This piece carries a drone's motor on the end of its round arm and houses the speed controller. Datum: where the rotor's upright axis crosses the arm's; x points outward.

- Arm tube: 40 outside, 1.5 wall, ends at x −48. It has a 6 mm hole in its underside at x −73.
- A separate cap holds the tube from above with four M3 screws at x −82 and −72, y ±26.5.
- Motor: stands at z 8, with a 27.9 spigot 2 deep and four M4 screws from below, on a 20 radius at 45°. Its bell, 89 across, spins from z 10.5 up, and its shaft's screw turns in the middle down to z 2.
- Phase plug: 19.8 x 6.8, long side across the arm, goes down at x 31.
- Controller: 54 x 40 x 11, centred at x 9, on a round cover of 88 at z −16 with four M3 screws on a 39 radius at 45°. Its leads go out through the tube, with a 22 x 11 plug on their far end. Behind the plug a rubber bush, 24.6 x 13.6 and 5 deep, is pressed in from the tube's side and shuts the pod round them.

Loads: 150 N up and 6 N m about the rotor. Spray and dust. 1,800 a year.

Tube seat, motor deck and controller housing belong in one thin-walled piece, and 1,800 a year carry a die. So it is die cast in A380 and painted against spray.

The die parts on the tube's axis. That leaves an open half-cradle below the tube, 50 long with a 3 mm wall, which the cap closes. A tapered peg stands 2.5 up into the tube's hole: it sets the rotor upright and keeps the drive on if the clamp slackens. The tube butts on a wall at x −48.

The pod is 90 across, with walls from about 2.4 and 2° of draft, under a 3.5 deck. A side core forms the leads' window, 24 x 13, which passes their plug. Four bosses in the pod take the cover's screws, and ears 6 thick take the cap's.

The 28 mm pilot and the plug's slot are milled and the holes drilled after casting, because draft would spoil their fit.

The model, in CadQuery:

```python
"""Motor mount."""

from math import cos, radians, sin, tan
import cadquery as cq

PITCH = {3: 0.5, 4: 0.7, 5: 0.8, 6: 1, 8: 1.25}  # ISO 261 coarse threads
CLEAR = {3: 3.4, 4: 4.5, 5: 5.5, 6: 6.6}  # ISO 273 medium clearance holes
LEAD_IN = 0.5
TUBE_D = 40
BUSH_L = 5
POD_D, POD_WALL, POD_Z, DECK_T, CAST_DRAFT = 90, 2.5, (-16, 8), 3.5, 2
CRADLE_D, CRADLE_X, CRADLE_WALL = 46, (-98, -48), 2.5
RAMP, PEG_D, PEG_H, PEG_X = (4, 2.2), 6, 2.5, -73  # length and rise of the ramp at the cradle's end; the peg stands in a hole of the tube
CAP_SCREWS_X = (-82, -72)
CAP_SCREW_Y = 26.5
CAP_W = 62
MOUNT_EAR = 6
POD_WINDOW, POD_WINDOW_Z = (24, 13, 3), -5  # passes the XT90 plug
PHASE_X = 31
PHASE_SLOT = (20, 7)
COVER_SCREW_R = 39
COVER_BOSS = 8
CARRIER_SCREW_R = 20
CARRIER_PILOT = 28
BOTH = (1, -1)
TAP_RUNOUT, DRILL_POINT = 2, 140  # pitches of core hole under a blind thread; degrees


def tand(angle):
    return tan(radians(angle))


def polar(r, angle):
    return (r * cos(radians(angle)), r * sin(radians(angle)))


def bolt_circle(r, first=45, count=4):
    return [polar(r, first + k * 360 / count) for k in range(count)]


CAP_SPOTS = [(x, s * CAP_SCREW_Y) for x in CAP_SCREWS_X for s in BOTH]


def rounded(w, h, r):
    return cq.Sketch().rect(w, h).vertices().fillet(r).reset()


def saddle(end):
    """The outside of cradle and cap, with a ramp down to the tube."""
    r = CRADLE_D / 2
    return (
        cq.Workplane("XY")
        .polyline([(CRADLE_X[0], 0), (CRADLE_X[0], r - RAMP[1]), (CRADLE_X[0] + RAMP[0], r), (end, r), (end, 0)])
        .close()
        .revolve(360, (0, 0, 0), (1, 0, 0))
    )


def pod_window(grown=0):
    w, h, r = POD_WINDOW
    return rounded(w + 2 * grown, h + 2 * grown, r + grown)


def pod_passage():
    """The leads' way from the cradle into the pod, as the side core leaves it."""
    start, end = -3, 10
    near, far = (pod_window((BUSH_L - x) * tand(CAST_DRAFT)) for x in (start, end))
    return (
        cq.Workplane("YZ", origin=(CRADLE_X[1] + start, 0, POD_WINDOW_Z))
        .placeSketch(near, far.moved(cq.Location((0, 0, end - start))))
        .loft(ruled=True)
    )


def pod_pocket():
    """The controller's room under the motor, with the bosses of the cover's screws."""
    r, depth = POD_D / 2 - POD_WALL - 0.5, POD_Z[1] - DECK_T - POD_Z[0]
    floor, lean = cq.Vector(0, 0, POD_Z[0]), tand(CAST_DRAFT)
    pocket = cq.Workplane(obj=cq.Solid.makeCone(r, r - depth * lean, depth, floor)).faces(">Z").edges().fillet(1.5)
    boss = cq.Solid.makeCone(COVER_BOSS / 2 + 0.5, COVER_BOSS / 2 + 0.5 + depth * lean, depth, floor)
    bosses = cq.Workplane("XY").pushPoints(bolt_circle(COVER_SCREW_R + 1)).eachpoint(lambda loc: boss.moved(loc), True)
    return pocket.cut(bosses)


def pod_cradle():
    """The tube's room, which ends on a drafted stop."""
    start, length, lean = CRADLE_X[0] - 6, 70, tand(CAST_DRAFT / 2)
    low, high = -TUBE_D / 2 - 1, CRADLE_D + 1
    room = (
        cq.Workplane("YZ", origin=(start, 0, 0))
        .circle(TUBE_D / 2)
        .extrude(length)
        .union(cq.Workplane("XY", origin=(start, 0, 0)).box(length, 2 * CAP_W, CRADLE_D, centered=(False, True, False)))
    )
    stop = (
        cq.Workplane("XZ")
        .polyline([
            (start - 1, low),
            (CRADLE_X[1] + (low + TUBE_D / 2) * lean, low),
            (CRADLE_X[1] + (high + TUBE_D / 2) * lean, high),
            (start - 1, high),
        ])
        .close()
        .extrude(CAP_W + 1, both=True)
    )
    return room.intersect(stop)


def motor_mount_casting():
    r, lean = POD_D / 2, tand(CAST_DRAFT)
    wall, high = CRADLE_X[1] + CRADLE_WALL + 0.5, CRADLE_D / 2 + 1
    sides = [(CRADLE_X[0], 0), (CRADLE_X[0] + high * lean, -high), (wall - high * lean / 2, -high), (wall, 0), (wall - high * lean / 2, high), (CRADLE_X[0], high)]
    mount = saddle(wall + 5).intersect(cq.Workplane("XZ").polyline(sides).close().extrude(CRADLE_D, both=True))

    ears = (
        cq.Workplane(cq.Plane((sum(CAP_SCREWS_X) / 2, 0, 0), (1, 0, 0), (0, 0, -1)))
        .placeSketch(rounded(CAP_SCREWS_X[1] - CAP_SCREWS_X[0] + 12, CAP_W, 3))
        .extrude(MOUNT_EAR, taper=CAST_DRAFT)
    )
    mount = mount.union(ears)
    for way, height in ((1, POD_Z[1] - 0.5), (-1, -POD_Z[0] - 1)):
        neck = cq.Workplane(cq.Plane((-r + 2, 0, 0), (1, 0, 0), (0, 0, way))).rect(8, 33).extrude(height, taper=CAST_DRAFT)
        mount = mount.union(neck)

    pod = (
        cq.Workplane("XZ")
        .polyline([(0, POD_Z[0]), (r + POD_Z[0] * lean, POD_Z[0]), (r, 0), (r - POD_Z[1] * lean, POD_Z[1]), (0, POD_Z[1])])
        .close()
        .revolve(360, (0, 0, 0), (0, 1, 0))
    )
    mount = mount.union(pod).cut(pod_cradle()).cut(pod_pocket()).cut(pod_passage())

    # the peg sets the rotor upright and keeps the drive on its arm
    height = PEG_H + 1
    peg = (
        cq.Workplane("XZ", origin=(PEG_X, 0, -TUBE_D / 2 - 1))
        .polyline([
            (0, 0),
            (PEG_D / 2, 0),
            (PEG_D / 2 - (height - LEAD_IN) * lean, height - LEAD_IN),
            (PEG_D / 2 - height * lean - LEAD_IN, height),
            (0, height),
        ])
        .close()
        .revolve(360, (0, 0, 0), (0, 1, 0))
    )
    return mount.union(peg)


def blind_tap(d, depth):
    """A blind tapped hole, upward from the origin, with its core hole and drill point."""
    core, deep = d - PITCH[d], depth + TAP_RUNOUT * PITCH[d]
    return (
        cq.Workplane("XZ")
        .polyline([(0, 0), (d / 2, 0), (d / 2, depth), (core / 2, depth), (core / 2, deep), (0, deep + core / 2 / tand(DRILL_POINT / 2))])
        .close()
        .revolve(360, (0, 0, 0), (0, 1, 0))
        .val()
    )


cover_tap = blind_tap(3, 7.5)
cover_taps = (
    cq.Workplane("XY", origin=(0, 0, POD_Z[0]))
    .pushPoints(bolt_circle(COVER_SCREW_R))
    .eachpoint(lambda loc: cover_tap.moved(loc), True)
)

result = (
    motor_mount_casting()
    .copyWorkplane(cq.Workplane("XY", origin=(0, 0, POD_Z[1])))
    .circle(CARRIER_PILOT / 2)
    .pushPoints(bolt_circle(CARRIER_SCREW_R))
    .circle(CLEAR[4] / 2)
    .pushPoints([(PHASE_X, 0)])
    .slot2D(*PHASE_SLOT, 90)
    .cutBlind(-DECK_T)
    .copyWorkplane(cq.Workplane("XY"))
    .pushPoints(CAP_SPOTS)
    .circle(3 / 2)
    .cutBlind(-MOUNT_EAR)
    .cut(cover_taps)
)
```
